- Supports a soft filter disc from behind, in the air inlet of a drone's body, and keeps it out of a fan.
- Seat: a round recess of 72 mm bore, 4.8 mm deep from the wall's outer face. At its bottom is a ledge, open inside 69 mm.
- The filter is open-cell foam, 72 mm across and 5 mm thick. It lies in front and should end up squeezed to about 4 mm by a grille on the wall's outer face.
- The fan's rotor turns about 3 mm behind the ledge's front face.
- The fan draws air through it constantly, so it should block as little as possible.
- It gets wet, and is taken out by hand when the filter is changed.
- 150 a year.

This piece has to be thin, stiff enough to hold foam, and mostly open. Stainless 304 sheet of 0.8 mm does that and does not mind the rain. The thickness also sets the squeeze: 4.8 − 0.8 leaves 4.0 mm for the foam.

The outside is 71.4 mm, 0.3 mm clear of the recess all round, so it drops in and comes out by hand. The foam and the grille in front hold it on the ledge, and it needs no screws. Its solid rim is 2.7 mm wide, which covers the 1.5 mm ledge even when the disc lies off centre.

Inside the rim, 1.2 mm webs stand at 11.4 mm pitch. The 10.2 mm openings leave about 80% of that area free, yet are small enough to carry the foam. It is laser-cut flat and tumbled, so no burr catches the foam or a finger.

CAD program (CadQuery, mm):

```python
"""Filter grid. Lies on the ledge behind the foam, and keeps it off the fan."""

import cadquery as cq

BOX_PLAY = 0.3
GRILLE_T = 0.8
INLET_D = 72
GRID_D, GRID_CELLS, GRID_PITCH, GRID_WEB = 66, 6, 11.4, 1.2  # behind the filter, from the grille's sheet

cells = (
    cq.Workplane("XY")
    .rarray(GRID_PITCH, GRID_PITCH, GRID_CELLS, GRID_CELLS)
    .rect(GRID_PITCH - GRID_WEB, GRID_PITCH - GRID_WEB)
    .extrude(GRILLE_T)
    .intersect(cq.Workplane("XY").circle(GRID_D / 2).extrude(GRILLE_T))
)
grid = cq.Workplane("XY").circle(INLET_D / 2 - BOX_PLAY).extrude(GRILLE_T).cut(cells)

result = grid
```
